A frame of suction cups rises inside a robot's head, and a switch has to report when it is fully up. Design the piece that holds the switch; we need 60 a year.

The switch is a threaded barrel, M18 x 1 and 85 mm long, pointing down. One lock nut comes with it. It must be adjustable in height, because it reads at a 5 mm gap.

Its axis stands 40 mm out from the side of a level steel tube, which is 80 mm wide and 100 mm high and belongs to the head. The switch face ends up 40 mm below the tube's top. The rising frame comes close beside the tube, so the space above the tube's top is the only place for a holder. The nearest hose fitting is 62 mm beyond the switch axis. It rises with the frame, to 5 mm above the tube's top, and its 8 mm hose leaves it straight toward the switch and on across the tube's line. The head brakes at up to 4.6 m/s².

With space only above the tube, a flat tab welded on its top and reaching over the side is the shortest way to the switch. It is 110 x 50 mm. Forty millimetres lie on the tube, as far as its middle, and 70 mm stick out. The end stops 30 mm past the switch axis, well short of the hose fitting.

The hose itself is not clear. Led straight across, it runs right under the switch and the tube, so the rising frame squeezes its 8 mm into the switch's 5 mm gap and drives it against the tube. No holder can cure that, because the tube alone is in the hose's way. So the designer of the frame's hoses is asked to lead it another way before the frame is first raised: turn the fittings at both its ends a quarter turn, so that the hose leaves them along the tube, and take a longer hose down beside the frame and across at least 115 mm below the fittings, tied to the frame near both ends. With the frame up, it then passes 6 mm under the tube. The fittings are tees, so the next hose on each is turned too, and must also be longer. The tab itself needs no change for this.

The hole is threaded M18 x 1 in the tab itself. Turning the switch then sets its 5 mm gap, and the single nut locks it from above. That is why the plate is 8 mm thick: it gives eight turns of thread.

The switch weighs under 0.1 kg, so strength decides nothing. The tab is cut from S235 plate with 4 mm corner radii, tumbled to take off the burrs, tapped and painted.

The model, in build123d:

```python
"""Switch tab. The origin is the middle of its underside, 15 mm out from the tube's side; X points away from the tube.

SHORT_X (the tube's middle) and CUP_SWITCH (the switch axis) count from the head's middle."""

from build123d import *

SWITCH_D = 18
SHORT_X = 150
CUP_ROWS = (460, 1000, 1400)
CUP_SWITCH, CUP_SWITCH_TAB = (230, CUP_ROWS[0]), (110, 50, 8)  # reports the cups drawn up


def holes(d, places, depth=None):
    with Locations(*places):
        Hole(d / 2, depth)


size = CUP_SWITCH_TAB
radius = 4
d = SWITCH_D
places = [(CUP_SWITCH[0] - SHORT_X - CUP_SWITCH_TAB[0] / 2, 0)]

with BuildPart() as plate:
    with BuildSketch():
        RectangleRounded(*size[:2], radius)
    extrude(amount=size[2])
    holes(d, places)

result = plate.part
```
